Please design the small seat that fixes a rubber-like spring buffer under the nose of a steel arm, in the suspension of an indoor cart.

The buffer is 40 mm across, with an M8 stud 10 mm long that points up. Measured from the buffer's axis, the arm's nose starts 14 mm to the rear. It is 8 mm thick, upright, and 8 mm deep at its end, and the seat must lie level with that depth. The buffer pushes up with as much as 800 N. When somebody lifts the cart, the arm tips by 2 degrees, about a pivot 242 mm behind the buffer's axis and 62.5 mm below the seat's underside, until the seat's top rises against a flat fixed stop, 40 mm long, right above the buffer; that stop has a 12 mm hole for the stud. The seat is welded to the arm and painted with it. Each cart has two, so the year's need is 300.

A flat plate gives the buffer a full face below and the stop a flat one above. I cut it by laser from 8 mm S355, the depth of the arm's nose, so both surfaces run through level.

It is 68 x 44: 2 mm wider than the buffer at each side, and flush with it in front. From 14 behind the axis an open slot, 8.4 wide, takes the nose. The two legs beside it are 34 long and give room for a weld along each side of the arm.

At the slot's root the full width still carries the load: 800 N x 14 mm over 44 x 8²/6 is 24 MPa. The stud screws straight into the plate, where 8 mm of thread equals its diameter, so no nut stands in the way of the stop.

The stud itself still does: its end stands 2 mm out of the plate, 72.5 above the arm's pivot. As the arm tips it moves 72.5 x sin 2° + 242 x (1 - cos 2°) = 2.7 mm to the rear, but the stop's 12 mm hole leaves only 2 mm round it, so the stud catches the rim before the plate meets the stop. I therefore ask the stop's designer to open that hole to 16 mm. That leaves the stud 1.3 mm, and the stop still has 12 mm of steel in front of the hole, where the seat's front edge lands. The seat itself needs no change for it.

CAD program (CadQuery, mm):

```python
"""Link seat."""

import cadquery as cq

PLATE = 8
TAB_PLAY = 0.4
BUFFER_D = 40
LINK_SEAT = (68, 44)
LINK_SLOT_X = 14


def make_link_seat():
    """Straddles the arm's nose, and carries the buffer below it."""
    (length, width), front = LINK_SEAT, -BUFFER_D / 2
    slot = (
        cq.Workplane("XY")
        .box(length, PLATE + TAB_PLAY, PLATE, centered=(False, True, False))
        .translate((LINK_SLOT_X, 0, 0))
    )
    return (
        cq.Workplane("XY")
        .center(front + length / 2, 0)
        .rect(length, width)
        .extrude(PLATE)
        .edges("|Z")
        .fillet(8)
        .cut(slot)
        .cut(cq.Workplane("XY").circle(8 / 2).extrude(PLATE))
    )


result = make_link_seat()
```
